The base of a floor-standing testing machine is a sheet-metal box around a steel frame. In each corner, this part carries the frame's side rail on the plate of a levelling foot.

- The foot's plate is 70 mm square, with its top 69 mm above the floor. The side rail's lower edge is at 225 mm. It is 3 mm thick and lies against the box's side wall.
- In the front corners the rail starts 20 mm behind the frame's corner; in the rear corners it reaches the corner.
- The foot's axis is 22 mm from one side of the corner and 36 mm from the other.
- The machine may weigh 140 kg. While it is walked into place, one corner can carry all of it: 1,370 N.
- One piece must suit all four corners.
- 800 are needed a year.

The post has to fill the 156 mm between foot plate and side rail and carry 1,370 N. I saw it from equal angle 40 x 40 x 3 in S235. The legs are equal, so the same length fits every corner when it is turned.

One leg lies flat against the side wall, directly under the rail's 3 mm edge. The tightest place is at the front, where the rail covers only 20 mm of that leg: 1,370/(20 x 3) = 23 N/mm2, which is little for this steel.

The foot stands inside the corner and not under the legs, so the post also bends. Welding the outer leg to the side wall lets the sheet share that bending. The second leg supports the foot plate along its other edge.

The post needs no holes. Two square saw cuts finish it.

CAD program (FreeCAD, mm):

```python
"""Base post. z = 0 is its lower end, on the foot plate, 69 mm above the floor."""

import FreeCAD as App
import Part
from FreeCAD import Vector

BASE_Z = 55
BASE_H = 210
UNDER_DECK = BASE_Z + BASE_H
ANGLE, ANGLE_T = 40, 3  # frame of equal angle
FOOT_PLATE_T = 12
FOOT_PLATE_Z = BASE_Z + 2
POST_Z = FOOT_PLATE_Z + FOOT_PLATE_T
POST_L = UNDER_DECK - ANGLE - POST_Z


def angle_section():
    corners = [(0, 0), (ANGLE, 0), (ANGLE, ANGLE_T), (ANGLE_T, ANGLE_T), (ANGLE_T, ANGLE), (0, ANGLE)]
    points = [Vector(u, v, 0) for u, v in corners]
    return Part.Face(Part.makePolygon(points + points[:1]))


result = angle_section().extrude(Vector(0, 0, POST_L))
Part.show(result)
```
